- Closes the rear end of a hospital robot's chassis, wraps both corners, and comes off for battery changes. 300 a year.
- Datum: floor, centre line, and the robot's middle.
- Fixing lugs: outer faces 389 mm back, with M4 threads 172 mm either side, 165 mm up.
- Side covers: outer faces 242 mm either side of the centre line, ending 324 mm back.
- A ledge above ends 388 mm back and 238 mm out; its top is 215 mm up.
- Two distance sensors look out through it, 104 mm either side and 161 mm up. Each has two 16 mm heads, 27 mm apart. Both are bonded to its inside, and their two leads to the robot let it come 90 mm off, where a hand unplugs them.
- Two casters swivel freely about points 172 mm either side, 335 mm back: 100 mm wheels, 32 mm wide, 38 mm trail.
- Knocks from trolleys, daily disinfectant, ramps of 5 degrees.

The casters decide the outline: their wheels swing out past this cover. I cut an arch 120 mm high over each, 20 mm above the wheel. Between them a tooth narrows downward and keeps about 10 mm from the swinging wheels. Its tips end 42 mm off the floor. Beyond a caster that trails inward, the cover overhangs by 95 mm, and at a ramp's foot that uses 95 x tan 5° = 8 mm.

The material is 3 mm ABS, which gives under a knock. The shape is a plain U, so I rout it flat and bend it hot over a form with 42 mm corners, which makes them 45 mm outside. A laser would melt the edges and drive hydrogen cyanide out of the ABS. Its sides run forward to 325 mm, 1 mm from the side covers, and its top is level with the ledge.

The sensor holes are 16.5 mm. Two 5.5 mm holes take M4 screws with some float, so the cover comes off with two screws and the sensors' two plugs.

The part in build123d (millimetres):

```python
"""Rear cover."""

from functools import cache
from build123d import *

BODY_X = 270
SEAM_Y = 325  # where the end covers meet the sides
BASE_X, BASE_Y, BASE_R, BASE_Z, BASE_T = 242, 392, 45, 215, 3  # chassis covers
ARCH_Z = 120  # caster cut-outs
TOOTH_X0, TOOTH_X1, TOOTH_Z, TOOTH_GAP_X, TOOTH_GAP_Z = 66, 134, 42, 58, 60
SONAR_D = 16
SONAR_PITCH = 27
SONAR_X = 104
SONAR_Z = 161
CLEAR = {3: 3.4, 4: 4.5, 5: 5.5, 6: 6.6, 8: 9}  # clearance holes; a hole of a whole thread size is tapped
LUG_X = 172
LUG_Z = 165


def mirrored(half):
    """The corners of an outline that is symmetric about its second axis."""
    return [*half, *((-u, v) for u, v in reversed(half))]


def folded(path, t, r):
    """The section of a sheet of thickness t that follows the middle line path, bent to an inner radius r."""
    path = [Vector(p) for p in path]
    ways = [(b - a).normalized() for a, b in zip(path, path[1:])]
    pairs = list(zip([ways[0], *ways], [*ways, ways[-1]]))
    mitres = [Vector(-a.Y - b.Y, a.X + b.X) * (t / 2 / (1 + a.dot(b))) for a, b in pairs]
    corners = [p - m for p, m in zip(path, mitres)] + [p + m for p, m in zip(path, mitres)][::-1]
    with BuildSketch() as section:
        Polygon(*corners, align=None)
        for p, m, (a, b) in list(zip(path, mitres, pairs))[1:-1]:
            inward = m if a.cross(b).Z > 0 else -m
            fillet(section.vertices().sort_by_distance(p - inward)[0], r + t)
            fillet(section.vertices().sort_by_distance(p + inward)[0], r)
    return section.sketch


def nose_cover():
    """A chassis end cover with its caster arches and ultrasonic openings."""
    x, y = BASE_X - BASE_T / 2, BASE_Y - BASE_T / 2
    with BuildPart() as cover:
        extrude(folded([(-x, -SEAM_Y), (-x, -y), (x, -y), (x, -SEAM_Y)], BASE_T, BASE_R - BASE_T), amount=BASE_Z)
        with BuildSketch(Plane.XZ) as outline:
            Polygon(*mirrored([(TOOTH_GAP_X, TOOTH_GAP_Z), (TOOTH_X0 - 4, TOOTH_Z), (TOOTH_X0, TOOTH_Z), (TOOTH_X1, ARCH_Z), (BODY_X, ARCH_Z), (BODY_X, BASE_Z)]), align=None)
            fillet([v for v in outline.vertices() if abs(v.X) < BASE_X and v.Y > TOOTH_Z + 1], 5)
            with Locations((-SONAR_X, SONAR_Z), (SONAR_X, SONAR_Z)):
                with GridLocations(SONAR_PITCH, 0, 2, 1):
                    Circle(SONAR_D / 2 + 0.25, mode=Mode.SUBTRACT)
            add(holes(grid(pair(LUG_X), [LUG_Z]), CLEAR[5]), mode=Mode.SUBTRACT)
        extrude(amount=2 * BASE_Y, mode=Mode.INTERSECT)
    return cover.part


@cache
def make_rear_cover():
    return nose_cover()


def grid(xs, ys):
    return [(x, y) for x in xs for y in ys]


def pair(v):
    return (-v, v)


def holes(points, d):
    """Round holes in a sketch."""
    with BuildSketch() as pattern:
        with Locations(*points):
            Circle(d / 2)
    return pattern.sketch


result = make_rear_cover()
```
